- Drives one track of a pool cleaning robot at 25 rpm and up to 5.4 N m, under water with sand in it.
- Datum: the hub's inboard face, x = 0, outboard positive; mm.
- Turns on a fixed 10 mm axle in two flanged plain bushes, 12 outside, 10 long, flange 18. The flanges' inner faces are 26 apart.
- Track: 32 wide, from x = -1 to 31, pitch radius 65, belt 3 thick. Inside it are two rows of cogs, 2.5 high, 4.8 wide at the foot and 3 at the tip. 22 cogs of each row go round, the rows half a pitch apart, with 3.8 between the rows. The track must not wander.
- Drive comes from a 26-tooth gear of module 1.5, 20 degrees, inside the wheel, 31.5 from its axis. Gears and screw heads reach to x = 12.5.
- 40,000 a year.

A driving gear 31.5 mm off the axis calls for a ring gear of 26 + 2 x 31.5 / 1.5 = 68 teeth. It fits inside the track, so wheel and gear become one acetal moulding, which runs without grease. The hub is then reamed for the bushes.

At 5.4 N m the ring's teeth carry 5.4 / 0.051 = 106 N over about 12 mm.

The rim has 44 gaps on each side, so either row of cogs finds every second one. A 3 mm ridge between the rows guides the track, with 0.4 mm of play each side.

The web starts at x = 13.5, just clear of the gears. It is 2.5 mm thick, with six ribs on its outboard side and windows between them for water and sand. A ring-shaped pocket parts the 2.2 mm wall behind the gear teeth from the rim, so that neither grows thick and sinks. Spoke roots have a radius of 0.6 mm.

The part in build123d (millimetres):

```python
"""Sprocket. The brief's x is z here: z = 0 is the hub's inboard face, and z points outboard. TRACK_X and WHEEL_X are measured from the robot's middle."""

import math
from build123d import *

CUT = Mode.SUBTRACT
UP = (0, 0, 1)
FROM_FRONT = Plane.XZ
WALL = 2.5
RIB = 1.3
DRAFT = 1
FINE = 0.6
LEAN = math.tan(math.radians(FINE))
CORNER_R, ROOT_R = WALL / 2, 0.6  # inside corners between walls, and at the roots of spokes
TRACK_X, TRACK_W = 184, 32
PITCH_R = 65
TRACK_BASE = 3
COG_H = 2.5
SPROCKET_TEETH = 44
GUIDE_W = 3
WHEEL_X, WHEEL_W, HUB_L, HUB_D, WEB_Z, SPOKES = 185, 29, 26, 17.2, 13.5, 6
GUIDE_Z = TRACK_X + TRACK_W / 2 - WHEEL_X
BUSH_D = 12
MODULE = 1.5
BACKLASH = 0.12
RING_TEETH = 68


def tan(degrees):
    return math.tan(math.radians(degrees))


def turned(profile, at=(0, 0, 0), way=UP, radii=None):
    """A body of revolution from (radius, height) corners, which may be rounded, standing at a point along a direction."""
    section = FROM_FRONT * outline(profile, r=radii) if radii else Face(Wire.make_polygon([(r, 0, h) for r, h in profile]))
    return Solid.revolve(section, 360, Axis.Z).moved(Plane(origin=at, z_dir=way).location)


def rod(at, way, length, d, d_end=None):
    return turned([(0, 0), (d / 2, 0), ((d_end or d) / 2, length), (0, length)], at, way)


def outline(corners, grow=0, r=0):
    """A flat face through corners, grown outward, with corners of one radius or each its own."""
    area = sum(a[0] * b[1] - b[0] * a[1] for a, b in zip(corners, [*corners[1:], corners[0]]))
    moved, radii, edges = [], [], []
    for k, here in enumerate(corners):
        a, b = (Vector(here) - Vector(corners[k - 1])).normalized(), (Vector(corners[(k + 1) % len(corners)]) - Vector(here)).normalized()
        out = (a + b).cross(Vector(0, 0, math.copysign(1, area))) / (1 + a.dot(b))
        radius = r[k] if isinstance(r, (list, tuple)) else r
        radius = max(radius + math.copysign(1, a.cross(b).Z * area) * grow, 0.3) if radius else 0
        corner, half = Vector(here) + out * grow, math.radians(a.get_angle(b)) / 2
        reach = radius * math.tan(half)
        moved.append((corner - a * reach, corner + (b - a).normalized() * radius * (1 / math.cos(half) - 1), corner + b * reach))
        radii.append(radius)
    for k, (arc, radius) in enumerate(zip(moved, radii)):
        edges += [Edge.make_three_point_arc(*arc)] if radius else []
        edges.append(Edge.make_line(arc[2], moved[(k + 1) % len(moved)][0]))
    return Face(Wire(edges))


def prism(corners, start, end, r=0, grow=0, draft=0, on=Plane.XY, true_at=None):
    """An outline carried from start to end along a plane's normal. It narrows toward the end by the draft, and has its given size at the start or at true_at."""
    grow += 0 if true_at is None else abs(true_at - start) * tan(draft)
    first = on.offset(start) * outline(corners, grow, r)
    if not draft:
        return Solid.extrude(first, on.z_dir * (end - start))
    last = on.offset(end) * outline(corners, grow - abs(end - start) * tan(draft), r)
    return Solid.make_loft([first.outer_wire(), last.outer_wire()], ruled=True)


def rib(a, b, root, tip, thick=RIB, on=Plane.XY):
    """A drafted rib between two points, thick at its tip."""
    across = (Vector(b) - Vector(a)).normalized().cross(Vector(0, 0, thick / 2))
    corners = [(p.X, p.Y) for p in (Vector(a) + across, Vector(b) + across, Vector(b) - across, Vector(a) - across)]
    return prism(corners, tip, root, draft=-FINE, on=on)


def gear_wire(teeth, z, grow, ring):
    """Involute teeth, one on +x; for a ring gear, the shape of its tooth gaps."""
    r, pressure = MODULE * teeth / 2, math.radians(20)
    base, thick = r * math.cos(pressure), math.pi * MODULE / 2 + (BACKLASH if ring else -BACKLASH)
    low, high = r - MODULE * (0.95 if ring else 1.25) + grow, r + MODULE * (1.25 if ring else 1) + grow

    def half(radius):
        roll = math.acos(min(base / radius, 1))
        return thick / 2 / r + grow / base + math.tan(pressure) - pressure - math.tan(roll) + roll

    def at(radius, angle):
        return Vector(radius * math.cos(angle), radius * math.sin(angle), z)

    foot, top, step, edges = low + (0.03 if ring else 0.4), high - (0.15 if ring else 0.02), 2 * math.pi / teeth, []
    radii = [foot + (top - foot) * k / 5 for k in range(6)]
    for middle in (k * step for k in range(teeth)):
        rising, falling = ([at(radius, middle + s * half(radius)) for radius in radii[::-s]] for s in (-1, 1))
        edges += [Edge.make_spline(rising), Edge.make_three_point_arc(rising[-1], at(high, middle), falling[0]), Edge.make_spline(falling)]
        edges.append(Edge.make_three_point_arc(falling[-1], at(low, middle + step / 2), at(foot, middle + step - half(foot))))
    return Wire(edges)


def gear(teeth, root, tip, ring=False):
    """Teeth from z = root, where they are full size, drafted toward z = tip."""
    fall = abs(tip - root) * LEAN
    return Solid.make_loft([gear_wire(teeth, root, 0, ring), gear_wire(teeth, tip, fall if ring else -fall, ring)], ruled=True)


def wheel_teeth(pitch_r, teeth):
    """The rim's outside on both sides of the guide ridge, with a gap for a cog on +x."""
    tip, root, corners = pitch_r - TRACK_BASE / 2, pitch_r - TRACK_BASE / 2 - COG_H - 0.2, []
    for k in range(teeth):
        for radius, along in ((tip, -3), (root, -2), (root, 2), (tip, 3)):
            angle = 2 * math.pi * k / teeth + along / pitch_r
            corners.append((radius * math.cos(angle), radius * math.sin(angle)))
    return [prism(corners, GUIDE_Z + s * GUIDE_W / 2, end, draft=FINE) for s, end in ((-1, 0), (1, WHEEL_W))]


def rim_inside(pitch_r):
    return pitch_r - TRACK_BASE / 2 - COG_H - 2


def ring_room(inner, outer, floor, mouth, r=CORNER_R):
    """A ring-shaped room between two walls, with round corners at its floor."""
    lean = abs(mouth - floor) * tan(DRAFT)
    return turned([(inner + lean, floor), (outer - lean, floor), (outer, mouth), (inner, mouth)], radii=(r, r, 0, 0))


def wheel_body(pitch_r, teeth, inboard):
    """Toothed rim, web, spokes and hub, with its inboard rooms cut. The ridge round its middle guides the track both ways; the bore is reamed for two flanged bushes."""
    bore, r = BUSH_D / 2, rim_inside(pitch_r)
    with BuildPart() as room:
        add([ring_room(HUB_D / 2, r, WEB_Z + WALL, WHEEL_W), turned([(0, 0), (bore + 0.4, 0), (bore, 0.4), (bore, HUB_L - 0.4), (bore + 0.4, HUB_L), (r - 1, HUB_L), (r - 1, WHEEL_W), (0, WHEEL_W)])])
        with PolarLocations(0, SPOKES):
            add(rib((HUB_D / 2 - 1, 0), (r + 0.5, 0), WEB_Z, HUB_L - 3, 1.6), mode=CUT)
        fillet(room.edges(Select.NEW).filter_by(lambda edge: edge.center().Z < HUB_L - 4), ROOT_R)
    with BuildPart() as wheel:
        add([*wheel_teeth(pitch_r, teeth), rod((0, 0, GUIDE_Z - GUIDE_W / 2), UP, GUIDE_W, 2 * pitch_r - TRACK_BASE)])
        add([room.part, *inboard], mode=CUT, clean=False)
    return wheel.part


ring_r = MODULE * (RING_TEETH / 2 + 1.25)
inboard = [gear(RING_TEETH, WEB_Z, 0, ring=True) - rod((0, 0, 0), UP, WEB_Z, ring_r) + ring_room(HUB_D / 2, ring_r - 5, WEB_Z, 0), ring_room(ring_r + 2.2, rim_inside(PITCH_R), WEB_Z, 0)]
with BuildPart() as sprocket:
    add(wheel_body(PITCH_R, SPROCKET_TEETH, inboard), clean=False)
    with BuildSketch(Plane.XY.offset(WEB_Z)):
        Circle(ring_r - 7)
        Circle(HUB_D, mode=CUT)
        with PolarLocations(PITCH_R / 2, SPOKES):
            Rectangle(PITCH_R, 10, mode=CUT)
        fillet(vertices(), 3)
    extrude(amount=WALL, mode=CUT, clean=False)

result = sprocket.part
```
